This gear turns a small toy motor's drive from a level shaft to an upright one and passes it on to the next gear. Heights are from the motor's axis.

The motor's pinion has 10 teeth, module 0.5, shifted outward by 0.3 module. It lies level and reaches from 5.35 to 9.35 mm from your axis. You turn 2.8 times slower. Your output meshes with a 32-tooth gear, module 0.5, on a parallel axis 10.65 mm away, with its teeth from −13.1 to −10.3 mm, and turns it 3.2 times slower again. Both neighbours are acetal.

You sit on a knurled 2 mm steel shaft. The case leaves −13.6 to −0.6 mm between its two bearings. Speed is about 1540 rpm. With the motor stalled you carry 9.8 mN m. The space is greased and dry. Quantity: 200,000 a year.

The two ratios fix the teeth: 28 on the crown and 10 on the output pinion, shifted like the motor's so that it suits the 10.65 mm centres. Moulding both in one piece saves a press fit and a part. PA6 runs better against acetal than acetal against itself.

The crown's teeth are straight wedges, 1.1 mm wide at the root and 0.26 mm at the tip, on a 1.3 mm web. They reach from 6.7 to 8.1 mm radius, inside the pinion's length. At stall they see 9.8 / 7 = 1.4 N, and the output pinion about 4 N.

Tooth pressure pushes a crown out of mesh. A plain foot below the output pinion therefore bears on the case's floor with 0.15 mm of play, which keeps the crown engaged.

The hub grips the shaft over its lower 7.75 mm. Above that it is bored clear to 2.2 mm, with draft, so the press is no longer than it needs to be.

CAD program (CadQuery, mm):

```python
"""Crown gear. Its z = 0 is the crown's pitch plane, 2.7 mm below the motor's axis; the heights in MOTOR_AT, TURRET_GEAR_Z and CASE_FLOOR are from the ground under the toy."""

from math import acos, cos, degrees, pi, radians, sin, tan
import cadquery as cq

DRAFT = 1
HUB_HOLE = 2.2
SHAFT_SEAT = 1.98
MOTOR_AT = (3, 33.5)  # front of the can
MODULE, PRESSURE_ANGLE, BACKLASH = 0.5, 20, 0.06
MESH_PLAY = 0.05
PINION = 10
PINION_SHIFT = 0.3
CROWN_GEAR = 28
WEB, CROWN_HUB = 1.3, 1.9
END_PLAY = 0.15  # behind a crown gear
CROWN_SEAT_TOP = -3
TURRET_GEAR_Z = (20.4, 23.2)
CASE_WALL = 1.3
CASE_FLOOR = 18.6


def polar(about, radius, angle):
    return about[0] + radius * cos(radians(angle)), about[1] + radius * sin(radians(angle))


def boss(d, start, end):
    return cq.Workplane("XY", origin=(0, 0, start)).circle(d / 2).extrude(end - start)


def pitch_radius(teeth, module=MODULE):
    return module * teeth / 2


PINION_REACH = pitch_radius(PINION) + MODULE * PINION_SHIFT  # from a pinion's axis to its mate's pitch line
CROWN_REACH = PINION_REACH + MESH_PLAY
CROWN_Z = MOTOR_AT[1] - CROWN_REACH


def spur(teeth, start, end, module=MODULE, backlash=BACKLASH):
    """Involute teeth, the first on the first axis of the sketch; a pinion's are shifted outward."""
    shift, pressure = PINION_SHIFT * (teeth == PINION), radians(PRESSURE_ANGLE)
    pitch = pitch_radius(teeth, module)
    base, root, tip = pitch * cos(pressure), pitch + module * (shift - 1.25), pitch + module * (1 + shift)

    def involute(angle):
        return tan(angle) - angle

    def half(r):
        thickness = module * (pi / 2 + 2 * shift * tan(pressure)) - backlash
        return degrees(thickness / (2 * pitch) + involute(pressure) - involute(acos(min(base / r, 1))))

    def at(r, way, tooth):
        return polar((0, 0), r, tooth * 360 / teeth + way * half(r))

    middle = (base + tip) / 2
    outline = cq.Workplane("XY", origin=(0, 0, start)).moveTo(*at(root, 1, -1))
    for k in range(teeth):
        outline = (
            outline.lineTo(*at(root, -1, k))
            .lineTo(*at(base, -1, k))
            .threePointArc(at(middle, -1, k), at(tip, -1, k))
            .lineTo(*at(tip, 1, k))
            .threePointArc(at(middle, 1, k), at(base, 1, k))
            .lineTo(*at(root, 1, k))
        )
    return outline.close().extrude(end - start)


def crown(teeth):
    """A web whose teeth stand up along z, their pitch plane at z = 0."""
    inner, outer, root = pitch_radius(teeth) - 0.3, pitch_radius(teeth) + 1.1, -1.25 * MODULE
    tooth = (
        cq.Workplane("YZ")
        .polyline([(-0.55, root), (0.55, root), (0.13, MODULE), (-0.13, MODULE)])
        .close()
        .extrude(outer - inner)
        .val()
    )
    ring = cq.Workplane("XY").polarArray(inner, 0, 360, teeth).eachpoint(lambda loc: tooth.moved(loc))
    return boss(2 * outer + 0.1, root, root - WEB).union(ring)


low, top, foot = TURRET_GEAR_Z[0] - CROWN_Z, CROWN_HUB, CASE_FLOOR + CASE_WALL + END_PLAY - CROWN_Z

neck_length = -1 - (low + 4)
neck = cq.Solid.makeCone(3.2, 3.2 + neck_length * tan(radians(2)), neck_length, cq.Vector(0, 0, low + 4))

hole_depth = top - CROWN_SEAT_TOP
hub_hole = cq.Solid.makeCone(
    HUB_HOLE / 2 - hole_depth * tan(radians(DRAFT)), HUB_HOLE / 2, hole_depth, cq.Vector(0, 0, CROWN_SEAT_TOP)
)

gear = (
    crown(CROWN_GEAR)
    .union(boss(4.4, -1, top))
    .union(cq.Workplane(obj=neck))
    .union(spur(PINION, low, low + 4))
    .union(boss(3.8, low, foot))  # bears on the gearbox's floor, and keeps the crown in mesh
    .cut(boss(SHAFT_SEAT, foot, top))
)
gear = gear.faces("<Z").edges(cq.selectors.RadiusNthSelector(0)).chamfer(0.15)
gear = gear.cut(cq.Workplane(obj=hub_hole))

result = gear
```
